At the rear of a rubber track, two idler wheels share one turning axle. The part described here holds that axle and slides to tension the belt. Datum: the axle's axis, midway between the wheels; x aft, z outboard.

- Two 6004 bearings (20 × 42 × 12), outer faces at z ±31, axle shoulders at ±19.
- Wheels' inner faces at z ±33. Belt horns pass 79 from the axis.
- A clamp plate lies on it at z 23, with its rear edge at x −88. Two lips reach 10 inward, 64.2 apart. Four M8 screws at x −130 and −110, y ±24.
- A fixed block's rear face is at x −170; the part must be able to move 30 towards it.
- An M16 screw from that block pushes the part aft, at y 0, z −5.
- Loads: belt pull 2.3 kN forward, ground load 2.2 kN upward.
- Mud, water, grit. 120 a year.

I mill this arm from a block of 6061-T6, black anodised. The profile, a step and one bearing seat come from one face, the other seat from the back.

Its front face stands at x −140, which leaves the 30 mm of travel. The head is 64 high and fits between the plate's lips, so the ground load goes into the lips and not the screws. An 8 mm step lets the plate lie flush with the part's outer face.

The ground load has a lever of 87 to the step: 2,200 × 87 = 191 N m. On a section of 54 × 64 that is about 5 MPa. The belt's pull goes into the M16 screw's end, about 13 across, at 18 MPa.

The bearing seats are 41.98 across, to grip the outer rings, and 12.05 deep, which gives the axle 0.1 of end float. Around them the arm ends in a radius of 27.5, 6.5 mm of wall, well inside the horns' path.

The part in FreeCAD (millimetres):

```python
"""Idler carrier. The origin is the idler's axis; x runs aft."""

import FreeCAD as App
import Part
from FreeCAD import Vector
from math import radians, tan

WHEELBASE = 837
CARRIER_W = 62
AXLE_BOSS_R = 27.5
BLOCK_H = 64
SLIDE_T = 8
CARRIER_Y = 697
CARRIER_SCREWS = [(y, z * 24) for y in (707, 727) for z in (-1, 1)]
PITCH = {3: 0.5, 4: 0.7, 5: 0.8, 6: 1, 8: 1.25, 10: 1.5, 12: 1.75, 16: 2}
BEARINGS = {6004: (20, 42, 12), 6207: (35, 72, 17), 6805: (25, 37, 7), 6813: (65, 85, 10), 7202: (15, 35, 11)}
PRESSED = {size: round(outside - 0.02, 2) for size, (_, outside, _) in BEARINGS.items()}  # the seat that grips an outer ring


def upright_edges(shape, *xs):
    """The edges parallel to z that stand at one of xs."""
    return [e for e in shape.Edges
            if e.BoundBox.ZLength > 1 and any(abs(e.CenterOfMass.x - x) < 1e-4 for x in xs)]


def tapped(x, y, z, m, depth, pitch=None):
    """A blind thread, with the tap drill's hole and point under it."""
    pitch = pitch or PITCH[m]
    core, floor = round(m - pitch + 0.001, 1) / 2, depth + 2 * pitch
    point = core / tan(radians(59))
    return [
        Part.makeCylinder(m / 2, depth, Vector(x, y, z - depth)),
        Part.makeCylinder(core, floor - depth, Vector(x, y, z - floor)),
        Part.makeCone(0, core, point, Vector(x, y, z - floor - point)),
    ]


def axle_seats():
    """Two 6004 seats, one from each face; 0.1 of end float."""
    seat, half, depth = PRESSED[6004] / 2, CARRIER_W / 2, BEARINGS[6004][2] + 0.05
    return [
        Part.makeCone(seat + 0.6, seat, 0.6, Vector(0, 0, -half)),
        Part.makeCylinder(seat, depth - 0.6, Vector(0, 0, 0.6 - half)),
        Part.makeCylinder(18, 2 * (half - depth), Vector(0, 0, depth - half)),
        Part.makeCylinder(seat, depth - 0.6, Vector(0, 0, half - depth)),
        Part.makeCone(seat, seat + 0.6, 0.6, Vector(0, 0, half - 0.6)),
    ]


front, half, r = CARRIER_Y - WHEELBASE, BLOCK_H / 2, AXLE_BOSS_R
bottom, top = -CARRIER_W / 2, CARRIER_W / 2

sides = Part.makePolygon([
    Vector(0, r, bottom),
    Vector(front + 76, r, bottom),
    Vector(front + 54, half, bottom),
    Vector(front, half, bottom),
    Vector(front, -half, bottom),
    Vector(front + 54, -half, bottom),
    Vector(front + 76, -r, bottom),
    Vector(0, -r, bottom),
])
nose = Part.Arc(Vector(0, -r, bottom), Vector(r, 0, bottom), Vector(0, r, bottom)).toShape()
carrier = Part.Face(Part.Wire(sides.Edges + [nose])).extrude(Vector(0, 0, CARRIER_W))
carrier = carrier.makeFillet(20, upright_edges(carrier, front + 54, front + 76))
carrier = carrier.makeFillet(2, upright_edges(carrier, front))

carrier = carrier.cut(Part.makeBox(106, BLOCK_H, 2 * SLIDE_T, Vector(front - 53, -half, top - SLIDE_T)))
for tool in axle_seats():
    carrier = carrier.cut(tool)
for y, z in CARRIER_SCREWS:
    for tool in tapped(y - WHEELBASE, z, top - SLIDE_T, 8, 15):
        carrier = carrier.cut(tool)

result = carrier.removeSplitter()
Part.show(result)
```
